Each aileron of a small drone needs a hinge that closes the gap along its whole length and has no play.
- Aileron and wing are hollow nylon shells with a 2 mm gap between them. The hinge line is straight and 149.5 mm long.
- Facing slots, 0.5 mm high and 146.1 long, run along both edges. Each reaches 6.3 mm from the hinge line. Their mouths are flared, so the middle 3.2 mm is free to bend.
- The hinge is glued into both slots with epoxy, which bonds poorly to smooth plastics.
- Travel is 20° each way, many times in each flight.
- The control rod can push or pull the aileron with 17 N across the gap.
- Outdoors, −10 to 35 °C.
- Two per aircraft, 100 a year.

A pinned hinge would need knuckles, a wire and some play. A strip of PET film bends instead and covers the gap as well. Thickness is the main choice: at 0.125 mm, 20° over the free 3.2 mm strains the surface by 0.0625 x 0.35 / 3.2 = 0.7%, low enough to repeat often. Film twice as thick would double that.

Strength is no issue: 17 N over 145 x 0.125 mm is under 1 MPa.

The strip is 145 mm long and 12 wide, which leaves 0.3 mm at the bottom of each slot and about 0.5 at each end. Glue alone might peel from PET, so two rows of seven ⌀2 holes, 3.8 mm from the hinge line, let the epoxy flow through and set as rivets. The corners are rounded to 1 mm so that they slide in. A laser cuts outline and holes in one pass, without a die.

The part in build123d (millimetres):

```python
"""Aileron hinge."""

import math
from build123d import *

SIDES = (1, -1)  # of the hinge line, which runs along x
AILERON_X = (324, 473.5)
LEAF_W = 12
LEAF_T = 0.125
LEAF_CORNER = 1
LEAF_MARGIN = 2
LEAF_HOLE_D = 2
LEAF_HOLE_Y = 3.8
LEAF_HOLE_PITCH = 20
CUT = Mode.SUBTRACT
AILERON_L = AILERON_X[1] - AILERON_X[0]


def leaf_holes(length):
    """(x, y) from the leaf's middle."""
    count = math.ceil((length - 4 * LEAF_MARGIN - LEAF_HOLE_D) / LEAF_HOLE_PITCH)
    return [((k - (count - 1) / 2) * LEAF_HOLE_PITCH, side * LEAF_HOLE_Y) for side in SIDES for k in range(count)[::side]]


length = AILERON_L

with BuildPart() as piece:
    with BuildSketch(Plane((length / 2, 0, -LEAF_T / 2))):
        RectangleRounded(math.floor(length) - 2 * LEAF_MARGIN, LEAF_W, LEAF_CORNER)
        with Locations(leaf_holes(length)):
            Circle(LEAF_HOLE_D / 2, mode=CUT)
    extrude(amount=LEAF_T)

result = piece.part
```
